Everything below a hanging camera head's fixed post, about 210 N with the camera, is held up by a shaft with an M28 x 1 thread. This part secures that shaft on the post's inner floor, which has a 30 mm hole for it. The floor lies at the bottom of a well 52.5 mm in diameter and 90 mm deep, and the thread rises 14 mm above it. Leads come up through the shaft's 22 mm bore. The joint sees constant reversals as the head pans, must never work loose, and has to be reached from the well's top. Sixty are needed a year.

Only a tool from above can reach this nut, so everything that turns or locks it is on its top face. It is turned from stainless steel, to suit the damp well.

Four slots, 4 mm wide and 2.5 mm deep, take a peg socket. The 42 mm outside diameter leaves 5 mm all round for the socket in the well. The nut is 12 mm high; even 8 mm of engaged M28 x 1 thread would carry 210 N at under 1 MPa.

A radial locking screw could not be reached. Instead, two M4 threads run parallel to the axis, 17.5 mm from it. Set screws through them press on the post's floor, push the nut upward and take the play out of its main thread. At that radius 1.5 mm of metal remains on either side of each M4 thread. The slots stand at 45° to the screws, so they don't cut into those walls.

The part in OpenSCAD (millimetres):

```openscad
// Pan nut.

$fn = 96;
eps = 0.01;

NUT_H = 12;
NUT_SLOT_W = 4;
NUT_SLOT = 2.5;
PAN_THREAD = 28;
PAN_NUT_D = 42;
PAN_LOCKS = [[-17.5, 0], [17.5, 0]];  // two set screws lock the nut on the post's floor

NUT_SLOTS = [45, 135];

module nut_section(thread, outside, bottom = 0.3, top = 0.5) {
    polygon([
        [thread / 2, 0],
        [outside / 2 - bottom, 0],
        [outside / 2, bottom],
        [outside / 2, NUT_H - top],
        [outside / 2 - top, NUT_H],
        [thread / 2, NUT_H]
    ]);
}

module slotted_nut(thread, outside) {
    difference() {
        rotate_extrude() nut_section(thread, outside);
        for (angle = NUT_SLOTS)
            rotate([0, 0, angle])
                translate([-outside / 2 - eps, -NUT_SLOT_W / 2, NUT_H - NUT_SLOT])
                    cube([outside + 2 * eps, NUT_SLOT_W, NUT_SLOT + eps]);
    }
}

difference() {
    slotted_nut(PAN_THREAD, PAN_NUT_D);
    for (p = PAN_LOCKS)
        translate([p[0], p[1], -eps])
            cylinder(h = NUT_H + 2 * eps, d = 4);
}
```
